Brings water at 414 MPa from a side tube down to the orifice of an abrasive cutting head. Heights are from the mouth of the orifice seat, z = 0.

1. Orifice below: a 90 degree cone sealing between 3.5 and 5.2 mm diameter, pressed up with 11.4 kN.
2. The mixing body's 12 mm H7 bore reaches up to z = 13.9 and must be held in line with the jet.
3. A loose collar, 20.5 mm across with an M14x1 left-hand thread, sits from z = 14.35 to 20.85 and takes the 11.4 kN. It must end up tight at that height. The union nut that hangs on it has a 16 mm hole, z = 20.85 to 24.85, and goes on from below.
4. A 22 mm clamp bore, z = 26.85 to 46.85; the body must slide 1 mm either way in it.
5. Tube port at z = 57.35, facing back, its face 17.5 mm from the axis: 9/16-18 UNF, 60 degree seat.
6. The water should run straight for at least 20 bores before the orifice.

Make 200 a year.

Pressure sets the material. Round the 2.4 mm passage, the thinnest full section is the 11.97 mm pilot. Its bore sees √3 x 414 x 24.9/23.9 = 747 MPa, so I use 17-4PH aged to a 1000 MPa yield. The edge where the port's 2.1 mm hole meets the passage is drawn sharp and sees more: about three times the water's pressure, or 1240 MPa. It would yield there, and could crack as the pressure comes and goes. So before use abrasive flow must round that edge, and the body must then be autofrettaged at 750 MPa, which leaves the edge in compression. The body is turned, and its head and port are milled.

The passage runs straight for 57 mm from the side port to the seat, which is 24 bores.

Upward from the seat the diameters grow, so everything goes on from below. First comes the pilot, which keeps the mixing body in line. Then come the M14x1 left-hand thread and a 15.5 mm neck, whose step stops the collar and which passes through the union nut. Last is a 21.97 mm shank for the clamp. The shank is 22 mm long for a 20 mm clamp, and so has the 1 mm of slide each way.

The head is 30 mm wide and drawn out toward the back to give the port its depth. A 1.5 mm weep hole vents the port if its cone leaks.

The part in FreeCAD (millimetres):

```python
"""Nozzle body. The inlet block and the straight passage under it; its origin is the mouth of the orifice's seat."""

import FreeCAD as App
import Part
from FreeCAD import Vector
import math

DRILL_POINT = math.tan(math.radians(31)) / 2  # length of a 118 degree point, in diameters
PLAY = 0.03
LEAD_IN = 0.5
ROUND = 1
BRACKET_TOP_Z = 146
TUBE_BORE = 2.1
TUBE_TIP = 3.2
GLAND_M = 14.29
PORT_DEPTH, ENGAGE, SEAT_SLOPE = 11.2, 12.7, math.tan(math.radians(30))
PORT_THREAD, PORT_DRILL, WEEP_D, PASSAGE_D = 9, 12.9, 1.5, 2.4
SEAT_D = TUBE_TIP + 2 * (ENGAGE - PORT_DEPTH) * SEAT_SLOPE
PORT_SIDE, OVERRUN = 17.5, 1.5  # from a side port's face to the passage that it meets, well behind the cone, and that passage's way past it
RELIEF_W = 1.5
RELIEF_UNDER = 0.7
BLOCK_W, BLOCK_D, BLOCK_H = 30, 36, 19
BLOCK_Z = BRACKET_TOP_Z + 1  # clear of the bracket, so that the head's height can be set both ways
HEAD_PORT_Z = BLOCK_Z + BLOCK_H / 2
SHANK_D, SHANK_Z, SHANK_M, SHANK_NECK_D, SEAT_LAND_D = 22, 125, 14, 15.5, 8
BODY_SHOULDER_Z = 105
BODY_TOP_Z = 113
UNION_H = 18.5
UNION_ROOF = 4
UNION_GAP = 0.5
UNION_Z = BODY_SHOULDER_Z + UNION_GAP
UNION_COLLAR_Z = BODY_TOP_Z + UNION_GAP
UNION_COLLAR_L = UNION_Z + UNION_H - UNION_ROOF - UNION_COLLAR_Z
SHANK_THREAD = UNION_COLLAR_L - RELIEF_W
CHAMBER_D = 12
INSERT_D = CHAMBER_D - PLAY
ORIFICE_Z = 96
ORIFICE_H = 4
ORIFICE_TIP, ORIFICE_SEAT = 3.5, 5.2
NOZZLE_Z = ORIFICE_Z + ORIFICE_H - (ORIFICE_SEAT - ORIFICE_TIP) / 2


def turned(*points):
    """A turned form, given as (radius, height) points."""
    section = [Vector(x, 0, z) for x, z in points]
    face = Part.Face(Part.makePolygon(section + section[:1]))
    return face.revolve(Vector(0, 0, 0), Vector(0, 0, 1), 360)


def water_port(place, passage):
    """A 1/4 inch high-pressure port, 9/16-18 UNF with a 60 degree seat, and its passage."""
    r, m, core = TUBE_BORE / 2, GLAND_M / 2, PORT_DRILL / 2
    port = turned((0, 0), (m, 0), (m, -PORT_THREAD), (core, -PORT_THREAD), (core, -PORT_DEPTH), (SEAT_D / 2, -PORT_DEPTH),
                  (r, -PORT_DEPTH - (SEAT_D / 2 - r) / SEAT_SLOPE), (r, -passage), (0, -passage - DRILL_POINT * TUBE_BORE))
    return port.transformed(place.toMatrix())


NOZZLE_INLET = App.Placement(Vector(0, -PORT_SIDE, HEAD_PORT_Z - NOZZLE_Z), App.Rotation(Vector(1, 0, 0), 90))


def fine_thread(m, start, end, lead):
    """Points of a section, going up: an outside thread with a chamfer at its start and the relief past its end."""
    r = m / 2
    return [(r - lead, start), (r, start + lead), (r, end), (r - RELIEF_UNDER, end), (r - RELIEF_UNDER, end + RELIEF_W)]


def block_outline(z):
    """A round with four flats, drawn out toward the back for its port"""
    back = PORT_SIDE - BLOCK_W / 2
    side = BLOCK_W / 2
    corner = math.sqrt((BLOCK_D / 2) ** 2 - side ** 2)
    mid = BLOCK_D / 2 * math.sqrt(0.5)
    arcs = [
        [(side, corner), (mid, mid), (corner, side)],
        [(-corner, side), (-mid, mid), (-side, corner)],
        [(-side, -corner - back), (-mid, -mid - back), (-corner, -side - back)],
        [(corner, -side - back), (mid, -mid - back), (side, -corner - back)],
    ]
    arcs = [[Vector(x, y, z) for x, y in arc] for arc in arcs]
    edges = []
    for arc, following in zip(arcs, arcs[1:] + arcs[:1]):
        edges.append(Part.Arc(*arc).toShape())
        edges.append(Part.LineSegment(arc[-1], following[0]).toShape())
    return Part.Face(Part.Wire(edges))


r, stop, pilot, mouth = (SHANK_D - PLAY) / 2, SHANK_NECK_D / 2, INSERT_D / 2, ORIFICE_SEAT / 2
collar, shoulder, neck = [z - NOZZLE_Z for z in (UNION_COLLAR_Z, SHANK_Z, BLOCK_Z)]

block = block_outline(neck).extrude(Vector(0, 0, BLOCK_H))
block = block.makeChamfer(ROUND, [e for e in block.Edges if e.CenterOfMass.z > neck + BLOCK_H - 0.01])

# The seat, the pilot that keeps the abrasive body in line, M14x1 left hand and a stop for the collar, and the shank for the clamp
shank = turned((0, mouth), (mouth, 0), (SEAT_LAND_D / 2, 0), (pilot, 1), (pilot, collar),
               *fine_thread(SHANK_M, collar, collar + SHANK_THREAD, RELIEF_UNDER), (stop, collar + UNION_COLLAR_L),
               (stop, shoulder), (r - LEAD_IN, shoulder), (r, shoulder + LEAD_IN), (r, neck), (0, neck))
body = block.fuse(shank).removeSplitter()

body = body.cut(Part.makeCylinder(PASSAGE_D / 2, HEAD_PORT_Z - NOZZLE_Z + OVERRUN))
body = body.cut(water_port(NOZZLE_INLET, PORT_SIDE))

# The hole that vents the port behind its thread, should the cone leak
weep = Part.makeCylinder(WEEP_D / 2, BLOCK_W / 2 - PORT_DRILL / 2 + 1,
                         Vector(BLOCK_W / 2, PORT_DEPTH - 1 - PORT_SIDE, HEAD_PORT_Z - NOZZLE_Z), Vector(-1, 0, 0))
body = body.cut(weep)

result = body.removeSplitter()
Part.show(result)
```
